- Job: covers the turning laser scanner on a floor robot and lets its beam out all round.
- Datum: scanner axis; z = 0 at the underside of the 2.5 mm deck from which the cap hangs.
- Deck and show plate above it: round opening 75 mm across, up to z = 5.
- Deck: three countersunk holes for 2.2 × 8 mm screws, at radius 42, at 90, 200 and 340 degrees. The show plate hides them.
- Scanner head: 62 mm across, top at z = 18.5, turning at 300 rpm. The beam needs z = 7.5 to 15.5 free.
- Room: up to z = 22; under the deck, down to z = -7 at the screws.
- Load: 30 N pushed down anywhere on top, without touching the head.
- Indoor use, visible part; 100,000 a year. A mould may have four side actions at most.

The beam wants no wall at all, while the 30 N push wants a closed ring. I leave four windows, each 46 wide and 9 high, with four narrow pillars between them. About 305 of 360 degrees stay open. Four windows also use exactly the four side actions allowed.

PC-ABS, injection moulded, takes knocks better than plain ABS and gives a good show face. The top is 2 mm thick with its underside at z = 20, which is 1.5 above the head. Under 30 N at the middle it sags 0.4 mm if its edge counts as clamped and 0.9 if free, so it stays clear.

The wall leaves 0.3 mm to the deck's opening. A flange of radius 39.4 lies under the deck and closes that gap from below. Three ears with bosses take the screws from above, each with about 5.5 mm of thread.

CAD program (OpenSCAD, mm):

```openscad
// Turret cap, about the scanner's axis. Here z counts from the floor: the deck's underside, the brief's z = 0, lies at 72.

$fn = 96;
eps = 0.01;

WALL = 2;
DRAFT = 0.6;
SLOPE = tan(DRAFT);
PLAY = 0.3;  // between the cap's wall and the deck's opening
LEAD_IN = 0.3;
SMALL_BOSS = 4.6;
SMALL_IN_PC_PILOT = 1.9;  // the stiffer PC-ABS wants a wider pilot
SUNK_SCREW = 8;
HEIGHT = 94;
TOP = 77;
PANEL = 2.5;
DECK_TOP = TOP - PANEL;
DECK = DECK_TOP - PANEL;
TURRET_HOLE_R = 37.5;
CAP_R = 36.5;
CAP_FLAT_R = 33;
CAP_EDGE = 3;
CAP_BEVEL = [2.5, 1.6];
SLIT_W = 46;
SLIT_Z = [79, 88];  // the laser's four windows
SLIT_R = 2.5;
SLIT_DRAFT = 1;
CAP_SCREWS_R = 42;
CAP_SCREW_ANGLES = [90, 200, 340];
CAP_FOOT = 70;
EAR_R = 4.5;
BOSS_END = DECK_TOP - SUNK_SCREW - 0.5;

module at_ears() {
    for (a = CAP_SCREW_ANGLES)
        rotate([0, 0, a]) translate([CAP_SCREWS_R, 0, 0]) children();
}

module shell() {
    foot = TURRET_HOLE_R - PLAY;
    knee = HEIGHT - CAP_EDGE;
    rotate_extrude($fn = 360)
        polygon([
            [0, HEIGHT],
            [CAP_FLAT_R, HEIGHT],
            [CAP_FLAT_R + CAP_BEVEL[0], HEIGHT - CAP_BEVEL[1]],
            [CAP_R, knee],
            [foot, DECK],
            [foot + 2.2, DECK],
            [foot + 2.2, CAP_FOOT],
            [foot - WALL, CAP_FOOT],
            [CAP_R - WALL, knee],
            [CAP_FLAT_R, HEIGHT - WALL],
            [0, HEIGHT - WALL]
        ]);
}

module boss() {
    root = CAP_FOOT + 0.5;
    h = root - BOSS_END;
    translate([0, 0, BOSS_END])
        cylinder(h = h, r1 = SMALL_BOSS / 2, r2 = SMALL_BOSS / 2 + SLOPE * h);
}

// The room of a hole with a lead-in.
module pilot() {
    r = SMALL_IN_PC_PILOT / 2;
    end_r = r - SLOPE * (DECK - BOSS_END);
    rotate_extrude()
        polygon([
            [0, DECK + eps],
            [r + LEAD_IN, DECK + eps],
            [r + LEAD_IN, DECK],
            [r, DECK - LEAD_IN],
            [end_r, BOSS_END],
            [end_r, BOSS_END - eps],
            [0, BOSS_END - eps]
        ]);
}

module slit_room() {
    depth = CAP_SCREWS_R - (SLIT_W / 2 + 1);
    hull()
        for (y = [-SLIT_W / 2 + SLIT_R, SLIT_W / 2 - SLIT_R],
             z = [SLIT_Z[0] + SLIT_R, SLIT_Z[1] - SLIT_R])
            translate([CAP_SCREWS_R, y, z])
                rotate([0, -90, 0])
                    cylinder(h = depth, r1 = SLIT_R, r2 = SLIT_R - depth * tan(SLIT_DRAFT));
}

module turret_cap() {
    difference() {
        union() {
            shell();
            at_ears() {
                translate([0, 0, CAP_FOOT]) cylinder(h = DECK - CAP_FOOT, r = EAR_R);
                boss();
            }
        }
        at_ears() pilot();
        for (a = [0, 90, 180, 270])
            rotate([0, 0, a]) slit_room();
    }
}

turret_cap();
```
